- In a robot's wrist, two parallel shafts must turn together, the same way and at the same speed. An idler stands between them, and one of these gears sits on each shaft.
- Idler: module 2, 32 teeth, 20° pressure angle, 14 mm wide, its axis 64 mm from each shaft.
- Shafts: 15 mm, ground, with a 5 × 5 key.
- Along the shaft there are 18 mm between a ball bearing and the next gear train.
- 35 N m at peak, 14 steady, up to 1,850 rpm, reversing.
- Grease, closed housing. 800 a year.

Equal speed means equal gears on the two shafts, whatever the idler has. Their count comes from the 64 mm between the axes: at module 2 that is 64 teeth for a pair, and less the idler's 32 it leaves 32. Tooth force is 35 / 0.032 = 1.1 kN at peak. The root sees about 110 MPa, which any steel takes, but the flanks press with some 740 MPa. That is too much for soft steel over years of reversing, so the gear is case-hardened.

With 18 mm of room there is none to spare for a hub. The gear is a plain disc, 14 mm wide like its mate, with bore and keyway through the full width. The root circle leaves almost 20 mm of metal above the keyway.

The bore is ground after hardening to 14.97 mm, so the gear is pressed on and needs no screw or ring. The press fit also carries the torque. With 0.03 mm of interference the bore grips the shaft at some 190 MPa, and at a friction of 0.1 that holds about 80 N m, over twice the peak. The key is only a safeguard: it has 7 mm of straight flank, 2 mm high in the gear, and alone it would be pressed with 330 MPa at peak, too much for a reversing drive. So the bore must not be eased to a sliding fit.

The part in CadQuery (millimetres):

```python
"""Transfer gear."""

import math
import cadquery as cq

LEAD_IN = 0.5
HUB_FITS = {15: 0.03, 18: 0.04, 25: 0.04, 35: 0.03}  # ground bores on ground shafts
BACKLASH = 0.02


def polar(r, angle):
    return (r * math.cos(math.radians(angle)), r * math.sin(math.radians(angle)))


def hub_bore(shaft):
    return shaft - HUB_FITS[shaft]


KEY_5 = (5, 5, 12, 3)  # DIN 6885 A: w, h, length, sunk
B6002 = (15, 32, 9)  # bore, od, width
TRANSFER_TEETH = (2, 32, 0, 14)  # module, count, start, width


def flank(module, count, backlash):
    """Points (r, half the tooth's angle) up a 20 degree involute, from root to tip."""
    pitch = module * count / 2
    base, root = pitch * math.cos(math.radians(20)), pitch - 1.25 * module
    roll = lambda r: math.tan(math.acos(min(base / r, 1))) - math.acos(min(base / r, 1))
    low = max(base, root)
    radii = [root] * (root < base) + [low + (pitch + module - low) * f for f in (0, 0.4, 1)]
    return [(r, math.degrees((math.pi * module / 2 - backlash) / (2 * pitch) + roll(pitch) - roll(r))) for r in radii]


def toothed(module, count, start):
    """The outline of a spur gear; one tooth points along +x."""
    side, step = flank(module, count, BACKLASH * module), 360 / count
    tip_r, tip_angle = side[-1]
    sketch = cq.Workplane("XY", origin=(0, 0, start)).moveTo(*polar(tip_r, -tip_angle))
    for k in range(count):
        left = [polar(r, k * step + a) for r, a in side]
        right = [polar(r, (k + 1) * step - a) for r, a in side]
        sketch = sketch.lineTo(*left[-1]).threePointArc(left[-2], left[-3])
        for point in [*left[-4::-1], *right[:-2]]:
            sketch = sketch.lineTo(*point)
        sketch = sketch.threePointArc(right[-2], right[-1])
    return sketch.close()


def keyway_top(d, h, sunk):
    return round(d / 2 - sunk + h + 0.3, 1)


module, count, start, width = TRANSFER_TEETH
key_w, key_h, _, key_sunk = KEY_5
bore = hub_bore(B6002[0])

gear = toothed(module, count, start).extrude(width)

# bore, with a lead-in at both ends
gear = (
    gear.cut(cq.Workplane("XY").circle(bore / 2).extrude(width))
    .edges(cq.selectors.BoxSelector((-1, -1, -1), (1, 1, width + 1)))
    .chamfer(LEAD_IN)
)

keyway = cq.Workplane("XY").box(keyway_top(bore, key_h, key_sunk), key_w, width, centered=(False, True, False))

result = gear.cut(keyway)
```
